- Hose connection on the edge of a chiller's stainless liquid plate; one leads in, one out. 4,000 a year.
- Datum: the plate's edge face, on the axis of the socket; distances run outward.
- Socket in the plate: 8 in diameter, 6 deep, then a 6.5 bore. The joint is made for good, in the same vacuum furnace run that closes the plate.
- Hose: EPDM, 8 bore, 14 outside, held by a clip.
- Insulating foam covers the first 10 mm outside the plate. A drip tray's inner wall stands 13.5 mm out; the whole hose joint must lie well beyond it.
- Flow up to 4 L/min of water or 20% glycol, 10 to 60 °C; 1 bar in use, 3 bar in the leak test.
- No copper or aluminium may touch the liquid.

The drip tray decides the length. A 24 mm collar carries the hose joint 10.5 mm past the tray's wall, so a weeping clip drips into the tray.

The barb is turned from stainless 304, which suits both the liquid and the furnace. The collar is 11 mm, the size of the bright bar, so it is left unturned.

The shank is 7.9 mm in diameter and 5 mm long. In the 8 mm socket that leaves 0.05 mm a side for nickel braze, and 1 mm at the bottom so that the collar seats first. At 3 bar the thrust is 0.3 x 50 mm² = 15 N, spread over 124 mm² of joint.

The hose end is 18 mm long and 9 mm in diameter, with a 10 mm bead to hold behind and an 8 mm tip to start the hose. A 6.5 mm bore runs right through and matches the plate; 4 L/min passes at 2 m/s. The thinnest wall is 0.7 mm, at the shank.

The model, in OpenSCAD:

```openscad
// Plate barb.

$fn = 96;

HOSE_BORE = 8;
BARB_D = 9;
BARB_L = 18;
BARB_BEAD = 10;
BARB_BORE = 6.5;
SOCKET_D = 8;
SOCKET_DEEP = 6;
BARB_COLLAR = 24;
BARB_COLLAR_D = 11;
BARB_SHANK_D = SOCKET_D - 0.1;
BARB_SHANK = SOCKET_DEEP - 1;

eps = 0.01;

// Outline of (radius, height)
BARB = [
    [BARB_D / 2, 0],
    [BARB_D / 2, 10],
    [BARB_BEAD / 2, 12],
    [BARB_BEAD / 2, 13],
    [HOSE_BORE / 2, BARB_L]
];

module rod(d, z0, z1) {
    translate([0, 0, z0])
        cylinder(d = d, h = z1 - z0);
}

module barb() {
    rotate_extrude()
        polygon(concat([[0, -eps]], [[BARB_D / 2, -eps]], BARB, [[0, BARB_L]]));
}

module nipple() {
    difference() {
        union() {
            rod(BARB_SHANK_D, -BARB_SHANK, eps);
            rod(BARB_COLLAR_D, 0, BARB_COLLAR);
            translate([0, 0, BARB_COLLAR])
                barb();
        }
        rod(BARB_BORE, -SOCKET_DEEP, BARB_COLLAR + BARB_L + eps);
    }
}

nipple();
```
